The charging station of a robotic mower has a hollow tower, which this part closes from behind. Datum: x = 0 at the seam with the tower's front, positive to the rear; y = 0 on the centre line, positive to the left as seen from behind; z from the ground.

- Meets the front's rim: y ±88, z 23.5 to 264, corner radii 5 mm below and 16 mm above.
- The front has six screw bosses with 2.8 mm pilot holes. Their faces lie at x = -23, at y ±68 and z 46, 150 and 238.
- Carries the power inlet at y = -56, z = 80: an M16 thread 12 mm long, held by a 4 mm nut inside.
- The base ends at x = 28; stay within it.
- Must come off with a screwdriver from behind.
- Stands in sun and rain all season.
- 10,000 a year.

The part is a shallow tray that has to reach bosses 23 mm beyond its own rim. I mould it in ASA, which keeps its strength and colour in the sun.

- The wall is 2.5 mm and the tray 22 mm deep, 6 mm inside the base's end. The rear edges are rounded at 12 mm.
- Six wells run forward from the back to the bosses. They are 10.4 mm wide at the mouth and taper by 1° a side to about 8.9 mm, so a 6.6 mm screw head and its driver pass. Each ends in a 2.5 mm floor with a 4 mm hole, so a 13 mm screw still has 10.5 mm in the boss.
- The inlet has a 16.2 mm hole. Wall and nut take 2.5 + 4 = 6.5 mm of its 12 mm thread.
- The lower part of the back is set in by 3 mm.
- Everything draws along x, so the mould needs no slides.

CAD program (CadQuery, mm):

```python
"""Tower back. Here x runs forward, and the seam with the tower's front lies at x = -210; y and z are as in the brief."""

import math
import cadquery as cq

DRAFT = 1
COVER_WALL = 2.5
ROOT_R = 0.6
CLEAR = {2.9: 3.3, 3.5: 4, 4.2: 4.7}
TOWER_X, TOWER_SEAM_X, TOWER_HALF, TOWER_Z = (-232, -167), -210, 88, (23.5, 264)
TOWER_CORNERS = [5, 5, 16, 16]
TOWER_STEP = (3, 120)  # the back is set in by so much below this height
TOWER_BOSS_X = TOWER_X[1] - 20
TOWER_SCREWS = [(y, z) for y in (-68, 68) for z in (46, 150, 238)]
INLET_AT = (-56, 80)


def forward(x):
    """A workplane at x for outlines in (y, z), run along x."""
    return cq.Workplane("YZ", origin=(x, 0, 0))


def tower_outline(x, grow):
    """The tower's rounded outline at x, moved outward by grow."""
    half, bottom, top = TOWER_HALF + grow, TOWER_Z[0] - grow, TOWER_Z[1] + grow
    low_r, high_r = (max(TOWER_CORNERS[k] + grow, 0.4) for k in (0, 2))
    return (
        forward(x)
        .moveTo(-half + low_r, bottom)
        .hLineTo(half - low_r)
        .tangentArcPoint((low_r, low_r))
        .vLineTo(top - high_r)
        .tangentArcPoint((-high_r, high_r))
        .hLineTo(-half + high_r)
        .tangentArcPoint((-high_r, -high_r))
        .vLineTo(bottom + low_r)
        .tangentArcPoint((low_r, -low_r))
        .close()
        .val()
    )


def tower_back_skin(depth=0):
    back = TOWER_X[0] + depth
    levels = [(TOWER_SEAM_X + depth, -depth)]
    for a in (k * math.pi / 12 for k in range(7)):
        levels.append((back + (12 - depth) * (1 - math.sin(a)), -0.3 - depth - (12 - depth) * (1 - math.cos(a))))
    body = cq.Workplane(obj=cq.Solid.makeLoft([tower_outline(x, grow) for x, grow in levels], True))

    deep, z = TOWER_STEP
    step = cq.Workplane("XZ").polyline(
        [(-250, 0), (TOWER_X[0] + deep, 0), (TOWER_X[0] + deep, z - 5), (TOWER_X[0] - deep, z + 8), (-250, z + 8)]
    ).close()
    if depth:
        step = step.offset2D(depth, "intersection")
    return body.cut(step.extrude(120, both=True))


def tower_wells(out):
    start, end = TOWER_X[0] - 1, TOWER_BOSS_X - COVER_WALL + out
    r, length = 10.4 / 2 + out, end - start
    well = cq.Solid.makeCone(r, r - length * math.tan(math.radians(DRAFT)), length)
    return forward(start).pushPoints(TOWER_SCREWS).eachpoint(lambda at: well.moved(at), True)


def inside_corner(edge):
    """Whether an edge is a sharp inside corner: round the stepped floor, beside its ramp, or at the foot of an upper well."""
    p = edge.Center()
    floor = TOWER_X[0] + COVER_WALL
    step_floor = floor + TOWER_STEP[0]
    round_step = abs(p.x - step_floor) < 0.01 and p.z < 115
    beside_ramp = floor < p.x < step_floor and 115 < p.z < 123 and abs(p.y) > 70
    well_foot = abs(p.x - floor) < 0.01 and abs(p.y) < 70 and 140 < p.z < 240
    return round_step or beside_ramp or well_foot


tower = tower_back_skin().cut(tower_back_skin(COVER_WALL))

# the screw wells' walls, kept inside the back
room = forward(TOWER_SEAM_X - 2).center(0, 150).rect(200, 300).extrude(-100 - (TOWER_SEAM_X - 2))
tower = tower.union(tower_back_skin(1).union(room).intersect(tower_wells(COVER_WALL)))
tower = tower.edges().filter(inside_corner).fillet(ROOT_R)

# the wells, their screw holes and the inlet
tower = (
    tower.cut(tower_wells(0))
    .cut(forward(TOWER_BOSS_X - 4).pushPoints(TOWER_SCREWS).circle(CLEAR[3.5] / 2).extrude(5))
    .cut(forward(TOWER_X[0]).center(*INLET_AT).circle(16.2 / 2).extrude(9))
)

result = tower
```
